- A guard tube that keeps a robot's cable harness off a fast hollow shaft in its base joint.
- Datum: the reducer's output face, square to the axis; the tube hangs down from it. That face has three M3 threads on a 60 mm circle.
- The shaft has a 36 mm bore, runs at up to 4,000 rpm and ends 86 mm below the datum.
- A plastic bell mouth goes on the tube's lower end after the shaft's pulley is fitted. Its socket is 35 mm across and 4 mm deep, with a groove at the bottom 2 mm long and 0.3 mm deep. Its top must stay 2 mm below the shaft.
- Inside run cables and air tubes with about 300 mm² of section, and plugs 13 mm across must pass. They twist up to 240° each way.
- 600 a year.

Everything here is round, so I turn it from 6061-T6. The shaft's 36 mm bore and the cables compete for the same space. A tube of 35 mm outside and 32 mm inside leaves 0.5 mm of air all round the spinning shaft and a wall of 1.5 mm. The harness then fills 300 / 804 = 37% of the bore, so it can twist and its plugs can pass.

A flange 70 mm across and 3 mm thick takes the three M3 screws. Its inner edge is rounded to 2.5 mm, because the cables bend over it.

The tube reaches 92 mm below the flange: 86 for the shaft, 2 of gap and 4 for the mouth's socket. Its end carries a barb 0.3 mm high with a ramp, for the mouth's groove. At 35.6 mm across, the barb still slides through the shaft with 0.2 mm a side.

CAD program (FreeCAD, mm):

```python
"""J1 sleeve."""

import math
import FreeCAD as App
import Part
from FreeCAD import Vector

CLEARANCE = {3: 3.4, 4: 4.5, 5: 5.5, 6: 6.6, 8: 9, 12: 13.5}

# J1 reducer
high, boss_high, pulley_at = 30, 10, 26
# J1 pulley
wide = 20


def polar(r, degrees, about=(0, 0)):
    return about[0] + r * math.cos(math.radians(degrees)), about[1] + r * math.sin(math.radians(degrees))


def ring_of(circle, count, first=None):
    return [polar(circle / 2, (180 / count if first is None else first) + k * 360 / count) for k in range(count)]


# J1 sleeve
outer_d, bore, flange, circle, thick = 35, 32, 70, 60, 3
MOUTH_SOCKET, CABLE_EDGE = 4, 2.5  # how far a mouth is pushed over its sleeve; the least radius of an edge that the harness meets
BARB_HIGH = 0.3
BARB_RAMP = 1.2
BARB_LONG = 1.8

sleeve_long = high + boss_high + pulley_at + wide + MOUTH_SOCKET + 2


def sleeve_section():
    """A half section (radius, height)."""
    r, outer, long = bore / 2, outer_d / 2, sleeve_long
    barb = [(outer - BARB_HIGH, -long), (outer + BARB_HIGH, BARB_RAMP - long), (outer + BARB_HIGH, BARB_LONG - long), (outer, BARB_LONG - long)]
    points = [
        (r, thick - CABLE_EDGE),
        (r, -long),
        *barb,
        (outer, 0),
        (flange / 2, 0),
        (flange / 2, thick),
        (r + CABLE_EDGE, thick),
    ]
    points = [Vector(x, 0, z) for x, z in points]
    x, z = polar(CABLE_EDGE, 135, (r + CABLE_EDGE, thick - CABLE_EDGE))
    edges = [Part.LineSegment(a, b).toShape() for a, b in zip(points, points[1:])]
    edges.append(Part.Arc(points[-1], Vector(x, 0, z), points[0]).toShape())
    return Part.Face(Part.Wire(edges))


def make_sleeve():
    """It keeps the harness off the fast hollow shaft."""
    sleeve = sleeve_section().revolve(Vector(0, 0, 0), Vector(0, 0, 1), 360)
    screws = [Part.makeCylinder(CLEARANCE[3] / 2, thick + 1, Vector(x, y, -0.5)) for x, y in ring_of(circle, 3)]
    return sleeve.cut(screws)


result = make_sleeve()
Part.show(result)
```
